A brake caliper hangs on an upright strip beside a swinging box arm. Design the bracket that joins strip and arm.

Distances are sideways from the elbow's axis, which passes through the middle of the box; heights are from the box's axis.
- The arm is an 80 mm square steel box with a 4 mm wall and corners rounded at 8; weld to its side.
- The strip is 70 wide and stands from 188 to 203. Its end faces up at height 20, with two M8 threads at 195.5, 24 each side of the middle.
- Braking pulls the caliper along the arm with up to 1.3 kN, at 145 out and 75 below the box's axis. The cushioned end stop also knocks the caliper.
- The brake's cylinder stands under the bracket. Its four M6 screw heads, 10 across, reach height 19, at 117 and 173 out, 28 each side of the middle. As the brake's fixed lining wears, the caliper is set higher on the strip, by up to 2.
- Two M12 screws, heads 18 across, sit lower down at 54 out, 36 each side of the middle. A key must reach them from above.
- 40 a year, painted.

Twist governs here. The pull acts some 105 mm below the bracket, so 1.3 kN twists it with 137 Nm, besides bending it sideways. A flat plate 20 mm thick takes the twist at about 27 MPa in its narrowest part and the bending at about 16. The margin is for the stop's knock, which still has to be tested.

It is laser-cut from S355 and welded to the box's side, with its underside at height 20 and its top flush with the box. Up there the box's corner curves away from it, and the upper weld fills the groove. The strip's end is drawn up flat against it by two screws through 9 mm holes, so a knock cannot rock the joint.

Seen from above, the root is 50 wide. It passes between the two M12 heads with 2 mm to spare each side, and a key drops straight onto them. Past the screws it widens to the strip's 70, and it ends 4 beyond the strip.

A flat underside would leave only 1 mm over the cylinder's screw heads, and the caliper must be able to rise by 2. So before welding the underside is milled 2 deep from 109 to 181 out, which leaves 3 over the heads, and still 1 with the caliper at its highest. The plate is 70 wide there, so at 18 thick it takes the twist at about 22 MPa, better than the root does.

CAD program (CadQuery, mm):

```python
"""Arm tail. x runs sideways from the elbow's axis and y along the arm; z = 0 is the underside, 20 above the box's axis."""

import cadquery as cq

ARM_BRAKE_TRACK = 145
ARM_BRAKE_BACK = 188
STRIP_W = 70
STRIP_T = 15
STRIP_BOLTS = 48
PAD_D = 156
BOX = 80
TAIL_T = 20
TAIL_ROOT = 50
TAIL_RELIEF_L = 72
TAIL_RELIEF_T = 2

TAIL_BOLTS = [(ARM_BRAKE_BACK + STRIP_T / 2, side * STRIP_BOLTS / 2) for side in (-1, 1)]

side = [(BOX / 2, TAIL_ROOT / 2), (PAD_D / 2 - 10, TAIL_ROOT / 2), (PAD_D / 2 + 30, STRIP_W / 2), (ARM_BRAKE_BACK + STRIP_T + 4, STRIP_W / 2)]  # its root passes between the two M12 screws

# milled right across, so that the cylinder's screw heads can rise with the caliper
relief = (
    cq.Workplane("XY")
    .box(TAIL_RELIEF_L, STRIP_W + 2, TAIL_RELIEF_T, centered=(True, True, False))
    .translate((ARM_BRAKE_TRACK, 0, 0))
)

tail = (
    cq.Workplane("XY")
    .polyline([(x, -y) for x, y in side] + side[::-1])
    .close()
    .extrude(TAIL_T)
    .cut(relief)
    .faces(">Z")
    .workplane(origin=(0, 0, TAIL_T))
    .pushPoints(TAIL_BOLTS)
    .hole(9)
)

result = tail
```
